- Cylinder tube of a small pneumatic clamp, 6 bar at most, dry air, a million strokes.
- Datum: lower end z = 0, cylinder axis; x to the front.
- Piston: seal and wear ring for a 25 mm bore.
- Below, an end cover's 24.92 spigot enters 4 mm. Above, at z = 68.5, a gland enters 8.5 mm; its O-ring sits 1 to 3 mm in, and below 4 mm it narrows to 23.
- The piston seal never rises above z = 57.4.
- M3 tie rods at (14.5, ±4.2) and (−14.5, 4.2).
- One M5 air port at the rear, feeding the space above the piston; its washer needs a 9.5 mm flat.
- Position switches along it: two 4 mm round ones on the −y side, two 6 mm T-slot ones on the +y side.
- It must pass a 35 mm slot across y.
- Quantity: 1,500 a year.

Four switch slots and three long rod holes would be slow to machine but come free in a profile, and 1,500 a year repay the die. The 6063-T6 extrusion is sawn, faced, bored to 25 and hard anodised, since the seals run on it without oil.

The section is 39 x 31, inside the 35 mm slot. The wall between bore and rod holes is only 0.9 mm, and 0.5 mm at the ends, where the bore is chamfered. The round slots are 4.2 with a 3 mm mouth, so a 4 mm switch cannot fall out; the T-slots are 6.5 wide behind a 5.1 mouth.

The port sits 6 mm under the top. There its 4.2 drilling breaks into the bore beside the gland's narrow skirt, clear of the gland's O-ring and the piston's seal. It lies 1 mm off the middle, which leaves a 1 mm wall to the rear rod hole. Both bore ends have 30 degree lead-ins for the seals.

The part in FreeCAD (millimetres):

```python
"""Barrel."""

import math
import FreeCAD as App
import Part
from FreeCAD import Vector

PITCH = {3: 0.5, 4: 0.7, 5: 0.8, 6: 1.0}
DRILL_POINT = 140
WIDTH, DEPTH, EDGE = 31, 39, 1
BARREL_L = 68.5
BORE, BORE_LEAD = 25, 0.4
TIE_X = 14.5
TIE_CLEAR = 3.4
TIE_Y = 4.2
TIE_RODS = [(TIE_X, -TIE_Y), (TIE_X, TIE_Y), (-TIE_X, TIE_Y)]
PORT_M = 5  # one M5 air port in the rear face, with a flat of 9.5 for its sealing washer (ISO 16030)
PORT_IN = 6
PORT_Y = -1  # off the middle, for a wall to the rear tie rod
PORT_THREAD, PORT_DRILL = 5.7, 8.5  # full thread 4.5 deep (ISO 16030); the barrel's port is drilled through into the bore
C_SLOT_X, C_SLOT_D, C_SLOT_IN, C_SLOT_MOUTH = 8.5, 4.2, 2, 3  # round slot for 4 mm cylinder switches
T_SLOT_X, T_SLOT_W, T_SLOT_H, T_SLOT_MOUTH, T_SLOT_LIP, T_SLOT_R = 11.25, 6.5, 4, 5.1, 1, 0.4  # T-slot for 6 mm cylinder switches, on the far side


def drilled(at, into, d, depth, thread=0):
    """The room of a blind hole with its drill point; with thread, d is the thread's size and that much of it is tapped."""
    r = (d - PITCH[d] if thread else d) / 2
    mouth = [(d / 2, 0), (d / 2, thread), (r, thread)] if thread else [(r, 0)]
    point = r / math.tan(math.radians(DRILL_POINT / 2))
    points = [(0, 0), *mouth, (r, depth), (0, depth + point), (0, 0)]
    section = Part.Face(Part.makePolygon([Vector(x, 0, z) for x, z in points]))
    hole = section.revolve(Vector(0, 0, 0), Vector(0, 0, 1), 360)
    place = App.Placement(Vector(*at), App.Rotation(Vector(0, 0, 1), Vector(*into)))
    return hole.transformed(place.toMatrix())


def body_section():
    x, y = DEPTH / 2, WIDTH / 2
    points = [
        (x, -y + EDGE), (x, y - EDGE), (x - EDGE, y), (-x + EDGE, y),
        (-x, y - EDGE), (-x, -y + EDGE), (-x + EDGE, -y), (x - EDGE, -y),
    ]
    return Part.Face(Part.makePolygon([Vector(px, py, 0) for px, py in points + points[:1]]))


def c_slot(x):
    r, half = C_SLOT_D / 2, C_SLOT_MOUTH / 2
    y = -WIDTH / 2 + C_SLOT_IN
    neck = y - math.sqrt(r**2 - half**2)
    left, right = Vector(x - half, neck, 0), Vector(x + half, neck, 0)
    arc = Part.Arc(left, Vector(x, y + r, 0), right).toShape()
    mouth = Part.makePolygon([right, Vector(x + half, y - 2 * C_SLOT_IN, 0), Vector(x - half, y - 2 * C_SLOT_IN, 0), left])
    return Part.Face(Part.Wire([arc] + mouth.Edges)).extrude(Vector(0, 0, BARREL_L))


def t_slot(x):
    y = WIDTH / 2 - T_SLOT_H
    slot = Part.makeBox(T_SLOT_W, T_SLOT_H - T_SLOT_LIP, BARREL_L, Vector(x - T_SLOT_W / 2, y, 0))
    slot = slot.makeFillet(T_SLOT_R, [e for e in slot.Edges if abs(e.Length - BARREL_L) < 1e-6])
    mouth = Part.makeBox(T_SLOT_MOUTH, 2 * T_SLOT_H, BARREL_L, Vector(x - T_SLOT_MOUTH / 2, y, 0))
    return slot.fuse(mouth).removeSplitter()


port = (-DEPTH / 2, PORT_Y, BARREL_L - PORT_IN)
piece = body_section().extrude(Vector(0, 0, BARREL_L))
piece = piece.cut(Part.makeCylinder(BORE / 2, BARREL_L))
for x, y in TIE_RODS:
    piece = piece.cut(Part.makeCylinder(TIE_CLEAR / 2, BARREL_L, Vector(x, y, 0)))
for way in (-1, 1):
    piece = piece.cut(c_slot(way * C_SLOT_X))
    piece = piece.cut(t_slot(way * T_SLOT_X))
for z, way in ((0, 1), (BARREL_L, -1)):  # 30 degree lead-ins for the seals
    piece = piece.cut(Part.makeCone(BORE / 2 + BORE_LEAD, BORE / 2, BORE_LEAD / math.tan(math.radians(30)), Vector(0, 0, z), Vector(0, 0, way)))
piece = piece.cut(drilled(port, (1, 0, 0), PORT_M, PORT_DRILL, PORT_THREAD))

result = piece.removeSplitter()
Part.show(result)
```
